- Job: one pole of the charging port on the back of a delivery robot. The robot backs up to a dock, whose sprung contact presses on this part.
- Datum: the middle of the part's seat.
- Seat: a pocket in a plastic panel, 30.4 by 10.4 mm with 4 mm corners, 5 mm deep.
- From behind: M3 screws 10 mm either side of the middle, reaching 5.5 mm into the part. The wire's brass terminal has an M3 stud, 5 mm long, at the middle.
- The other pole sits 27 mm away.
- Current: 6 A at 29.4 V for several hours a day.
- The face must stand at least 4 mm proud of the panel. The dock may arrive slightly off line, and guests can touch the part.
- 3,000 a year.

Six amperes for hours ask for a cool joint more than for strength. Solid copper spreads the heat: even a contact resistance of 10 milliohm makes only 0.36 W. The face stays bare, and each docking wipes it.

The bar is 30 by 10 mm, with 0.2 mm of play all round in its pocket. It is 10 mm high, 5 in the pocket and 5 proud. A 3 mm radius round the face lets a sprung contact that arrives off line ride up instead of catching, and leaves no sharp edge for fingers.

Three M3 threads enter the back: the outer two hold the bar, and the middle one takes the terminal, metal on metal. They are 6.5 mm deep with a core hole to 8 mm, so the face stays closed.

The bar is milled from stock in two clampings, back first and then the rounded nose. A few thousand a year do not call for a tool of their own.

The part in CadQuery (millimetres):

```python
"""Charging contact. Its back lies on z = 0."""

import cadquery as cq

CONTACT = (30, 10, 10)
CONTACT_R = 3
CONTACT_SCREW_X = 10


def tapped(points, d, depth):
    """Blind tapped holes: the thread, and three pitches of core hole beyond it."""
    pitch = {3: 0.5, 4: 0.7, 5: 0.8, 6: 1}[d]
    thread = cq.Workplane("XY").pushPoints(points).circle(d / 2).extrude(depth)
    core = cq.Workplane("XY").pushPoints(points).circle((d - pitch) / 2).extrude(depth + 3 * pitch)
    return thread.union(core)


CONTACT_THREAD = 6.5

contact = (
    cq.Workplane("XY")
    .box(*CONTACT, centered=(True, True, False))
    .edges("|Z")
    .fillet(CONTACT_R + 1)
    .faces(">Z")
    .edges()
    .fillet(CONTACT_R)
    .cut(tapped([(k * CONTACT_SCREW_X, 0) for k in (-1, 0, 1)], 3, CONTACT_THREAD))  # the middle thread takes the terminal post
)

result = contact
```
